In a vertical screw lift, this part joins the bearing block to the motor's plate above it. Heights are from the block's top face; the screw's axis is the centre.

- The block is 56 mm wide, reaches 28 mm in front of that axis, and has a 26 mm H7 bore. In it, the upper bearing's outer ring, 26 mm across, ends 15 mm below the top face and must be clamped downward.
- The screw's lock nut turns inside that bore, 18.5 mm over its corners.
- The motor's plate rests at 32 mm. Four M4 screws on a 44 mm square run from it down into the block.
- A coupling 25 mm across spans from 9 to 41 mm. Its lower clamp screw, at 14 mm and 8.5 mm off centre, is turned from the front.
- Upward thrust on the bearing: up to 590 N.
- 12 a year.

The bearing must be clamped for certain, so only one face may touch down. I give the part a spigot that reaches 15 mm into the bore, onto the outer ring, and keep the square body 0.4 mm off the block. The four screws then press on the ring and nothing else. The two bearings under the spigot may each be 0.12 mm narrower than their nominal 8 mm, 0.24 mm together. With a gap of only 0.1 mm the body could then land on the block first and leave the ring up to 0.14 mm loose. The 0.4 mm leaves 0.16 mm even then, which also covers 0.1 mm of error in the milled depths.

The spigot is 25.95 mm across, which centres the part in the 26 mm bore. Its 22 mm hole clears the lock nut. The ring-shaped end carries the screws' pull as well as the thrust. Tightened to 1 N m, each M4 pulls about 1.25 kN, so 5 kN in all, over eight times the 590 N. On 125 mm² that is about 40 N/mm², or 45 with the thrust added, little for 6061.

Above a 4.6 mm floor the bore widens to 32 mm, 3.5 mm clear of the coupling all round. A window 26 mm wide, open to the front, lets a key reach the clamp screw; the back stays closed, since no screw is turned from there. The body is 56 mm square, as wide as the block, with 4.5 mm holes on the 44 mm square. It is milled from solid.

The part in OpenSCAD (millimetres):

```openscad
// Coupling housing. Its spigot clamps the bearings' outer rings, while its body stays HOUSING_GAP off the head block.

$fn = 96;

CLEAR_M4 = 4.5;  // clearance hole
EDGE = 0.3;
HEAD_W = 56;
HEAD_R = 2;
HEAD_Z1 = 399;
SHOULDER_Z = 368;
HOUSING_H = 32;
HOUSING_BORE = 32;
HOUSING_FLOOR = 5;
HOUSING_WINDOW = 26;
HOUSING_BOLTS = 44;
HOUSING_GAP = 0.4;  // two narrow bearings take up to 0.24 of it
HOUSING_SPIGOT = 25.95;
B6000 = [10, 26, 8, 15.1];
BEARING_LIP = 2;

SPIGOT_Z = SHOULDER_Z + 2 * B6000[2] - HEAD_Z1;
eps = 0.01;

module corners(w, d) {
    for (sy = [-1, 1], sx = [-1, 1])
        translate([sx * w / 2, sy * d / 2, 0])
            children();
}

module body() {
    translate([0, 0, HOUSING_GAP])
        linear_extrude(HOUSING_H - HOUSING_GAP)
            offset(r = HEAD_R)
                square(HEAD_W - 2 * HEAD_R, center = true);
}

module spigot() {
    r = HOUSING_SPIGOT / 2;
    translate([0, 0, SPIGOT_Z])
        rotate_extrude()
            polygon([
                [0, 0], [r - EDGE, 0], [r, EDGE],
                [r, HOUSING_H], [0, HOUSING_H]
            ]);
}

difference() {
    union() {
        body();
        spigot();
    }

    // Through bore, leaving a lip for the bearing's outer ring
    translate([0, 0, SPIGOT_Z - 1])
        cylinder(r = B6000[1] / 2 - BEARING_LIP, h = HOUSING_H - SPIGOT_Z + 2);

    // Coupling bore
    translate([0, 0, HOUSING_FLOOR])
        cylinder(d = HOUSING_BORE, h = HOUSING_H);

    // Bolt holes
    corners(HOUSING_BOLTS, HOUSING_BOLTS)
        cylinder(d = CLEAR_M4, h = HOUSING_H + eps);

    // Window
    translate([-HOUSING_WINDOW / 2, 0, HOUSING_FLOOR])
        cube([HOUSING_WINDOW, HEAD_W, HOUSING_H - HOUSING_FLOOR + eps]);
}
```
